A steadied camera hangs from this plate, which itself hangs on rubber balls under a drone. Datum: the vertical pan axis.
- Twelve balls at x = ±59, y = ±12, ±26 and ±40. Each has a groove 7 mm in diameter and 2 mm wide that snaps into the plate.
- Pan motor below: 46 mm across, 12 mm pilot, four M3 threads on a 22 mm circle at 45 degrees.
- Four safety pins, 6 mm thick with 13 mm heads underneath, pass through at (±45, ±13). They must not touch in normal flight, when the plate sways up to 1.5 mm, but must catch it if the balls stretch.
- Hanging mass: up to 1.5 kg, 3 g in a hard landing.
- Room: 180 x 110 mm.
- 120 a year.

The balls' grooves settle the thickness at 2 mm, so this is a flat laser-cut sheet of 6061-T6.

It has two wings, one for each row of six balls, 162 x 96 mm overall. A waist joins them, 46 mm wide like the motor under it. In a landing each wing carries 1.5 x 9.81 x 3 / 2 = 22 N. Over about 51 mm to the motor's screws, with their holes taken off the width, that bends the waist to 43 MPa, far below yield.

The pin holes are 10 mm: a 6 mm pin gets 2 mm of room all round for sway, while its 13 mm head cannot pass. Ball holes are 7 mm, to match the groove.

A 12.2 mm hole centres the motor, with 3.4 mm holes for its screws. Six windows take weight out of the wings where no ball, pin or screw needs metal.

The part in build123d (millimetres):

```python
"""Lower damper plate."""

import math
from build123d import *

M3_CLEAR = 3.4
PLATE_T = 2
CAN_D = 46
WING = (81, 48)
WING_NOTCH = 34
DAMPER_X = 59
DAMPER_YS = (12, 26, 40)
DAMPER_NECK = 7
DROP_AT = (45, 13)
DROP_HOLE = 10
G_PILOT = 12
G_BELL_PCD = 22
CUT = Mode.SUBTRACT


def corners(x, y):
    return [(x, y), (-x, y), (-x, -y), (x, -y)]


def circle_of(pcd, count=4, start=45):
    return [(pcd / 2 * math.cos(math.radians(start + 360 * k / count)), pcd / 2 * math.sin(math.radians(start + 360 * k / count))) for k in range(count)]


def outline(points, radius=0, plane=Plane.XY):
    """A polygon with rounded corners, as a sketch. A third number is that corner's own radius."""
    with BuildSketch(plane) as sketch:
        with BuildLine():
            Polyline(*[point[:2] for point in points], close=True)
        make_face()
        for x, y, r in [(*point, radius)[:3] for point in points]:
            if r:
                fillet(sketch.vertices().sort_by(lambda v: math.hypot(v.X - x, v.Y - y))[0], r)
    return sketch.sketch


DAMPERS, DROP_PINS = [spot for y in DAMPER_YS for spot in corners(DAMPER_X, y)], corners(*DROP_AT)


def wings(waist, pin_hole):
    """A damper plate: two wings with their windows, joined by a waist."""
    quarter = [WING, (WING_NOTCH, WING[1]), (WING_NOTCH, waist)]
    rim = outline([(sx * x, sy * y) for sx, sy in corners(1, 1) for x, y in quarter[::sx * sy]], 4)
    with BuildSketch() as sketch:
        add(rim)
        with Locations(*corners(DROP_AT[0], 32)):
            RectangleRounded(14, 20, 5, mode=CUT)
        with Locations(*DROP_PINS):
            Circle(pin_hole / 2, mode=CUT)
        with Locations((72, 0), (-72, 0)):
            RectangleRounded(12, 84, 5, mode=CUT)
        with Locations(*DAMPERS):
            Circle(DAMPER_NECK / 2, mode=CUT)
    return sketch.sketch


def motor_face(pilot, pcd):
    """The pilot and screw holes that take a gimbal motor's base or bell."""
    with BuildSketch() as sketch:
        Circle(pilot / 2 + 0.1)
        with Locations(*circle_of(pcd)):
            Circle(M3_CLEAR / 2)
    return sketch.sketch


shape, face = wings(CAN_D / 2, DROP_HOLE), motor_face(G_PILOT, G_BELL_PCD)
with BuildPart() as plate:
    extrude(shape, PLATE_T)
    extrude(face, PLATE_T, mode=CUT)

result = plate.part
```
